A teaching rover needs a removable floor that covers its circuit board and carries a line sensor. The origin is the hull's middle, at the lower edge of its side walls, x forward. The walls are 138 mm apart inside, and the front wall's inner face is at x 143. A swinging axle fills the space behind x -81. M3 countersunk screws come through both walls at x -62.5, 36 and 134.5, 10.5 mm up. The sensor hangs below on two M3 screws at (48, ±40), and its 5 x 12 mm plug rises at (48, 54). In the right wall a USB socket, 12 mm wide, is centred at x -3.5 behind an opening that starts 6 mm up. The front motors lie against both side walls from x 78 to 115, their undersides 9.5 mm up. The floor may not hang below the walls. The plate must come off with a hex key, and 500 are made a year.

The screws enter from the sides, so the plate needs upright edges. A channel folded from 1.5 mm 5052 gives them and stiffens the floor at the same time.

It is 137.6 mm wide, which leaves 0.2 mm to each wall, and runs from x -70 to 142.5, clear of the axle and the front wall. The lips are only 8.5 mm high, which leaves 1 mm under the front motors. Round each screw they rise into an ear of 6.5 mm radius, with a 4.2 mm hole for a pressed-in M3 nut, so nobody has to hold a nut inside the closed hull.

An 8.5 mm lip would cover the lowest 2.5 mm of the USB opening, so the right lip is cut away for 24 mm there. Two more nut holes take the sensor, and a 9 x 16 mm window passes its plug. The blank is laser-cut, bent, tumbled to take off the burrs, and anodised.

The part in CadQuery (millimetres):

```python
"""Belly plate. z = 0 is the ground under the wheels, 16.5 below the lower edge of the hull's side walls."""

import cadquery as cq

HULL_L, HULL_W, HULL_T = 290, 142, 2
HULL_BOTTOM = 16.5
RELIEF = 1.5
SIDE_MID = -3.5  # middle of the USB opening
BELLY_SCREW_X, BELLY_SCREW_Z = (-62.5, 36, 134.5), 27
CLINCH_HOLE = {3: 4.2, 4: 5.4, 5: 6.4}
HALF_L, HALF_W = HULL_L / 2, HULL_W / 2
THIN = 1.5  # thickness of the sheet
BELLY_REAR, BELLY_PLAY, BELLY_LIP, BELLY_EAR, BELLY_GAP = -70, 0.2, 8.5, 6.5, 24
SENSOR_X = 48
SENSOR_SCREW_Y, SENSOR_PLUG_Y, SENSOR_WINDOW = 40, 54, (9, 16)

BELLY_Y = HALF_W - HULL_T - BELLY_PLAY
SENSOR_SCREWS = [(SENSOR_X, j * SENSOR_SCREW_Y) for j in (-1, 1)]

lip, front = HULL_BOTTOM + BELLY_LIP, HALF_L - HULL_T - 0.5

# folded sheet: bends have the inside radius THIN
inside = (
    cq.Workplane("XY", origin=(BELLY_REAR, 0, HULL_BOTTOM + THIN))
    .box(front - BELLY_REAR, 2 * (BELLY_Y - THIN), BELLY_LIP - THIN, centered=(False, True, False))
    .edges("|X and <Z")
    .fillet(THIN)
)
belly = (
    cq.Workplane("XY", origin=(BELLY_REAR, 0, HULL_BOTTOM))
    .box(front - BELLY_REAR, 2 * BELLY_Y, BELLY_LIP, centered=(False, True, False))
    .edges("|X and <Z")
    .fillet(2 * THIN)
    .cut(inside)
)

# ears for the clinch nuts
for x in BELLY_SCREW_X:
    for y in (-BELLY_Y, BELLY_Y - THIN):
        ear = (
            cq.Workplane("XZ", origin=(x, y, BELLY_SCREW_Z))
            .moveTo(-BELLY_EAR, lip - BELLY_SCREW_Z)
            .lineTo(-BELLY_EAR, 0)
            .threePointArc((0, BELLY_EAR), (BELLY_EAR, 0))
            .lineTo(BELLY_EAR, lip - BELLY_SCREW_Z)
            .close()
            .extrude(-THIN)
        )
        belly = belly.union(ear)

nut_holes = (
    cq.Workplane("XZ")
    .pushPoints([(x, BELLY_SCREW_Z) for x in BELLY_SCREW_X])
    .circle(CLINCH_HOLE[3] / 2)
    .extrude(HALF_W, both=True)
)

# the lip gives way to the USB socket
usb_gap = (
    cq.Workplane("XY", origin=(SIDE_MID, -BELLY_Y, HULL_BOTTOM))
    .rect(BELLY_GAP, 2 * (2 * THIN + RELIEF))
    .extrude(BELLY_LIP)
    .edges("|Z")
    .fillet(1)
)

sensor_holes = (
    cq.Workplane("XY", origin=(0, 0, HULL_BOTTOM))
    .pushPoints(SENSOR_SCREWS)
    .circle(CLINCH_HOLE[3] / 2)
    .extrude(BELLY_LIP)
)
sensor_window = (
    cq.Workplane("XY", origin=(SENSOR_X, SENSOR_PLUG_Y, HULL_BOTTOM))
    .rect(*SENSOR_WINDOW)
    .extrude(BELLY_LIP)
    .edges("|Z")
    .fillet(1)
)

result = belly.cut(nut_holes).cut(usb_gap).cut(sensor_holes).cut(sensor_window)
```
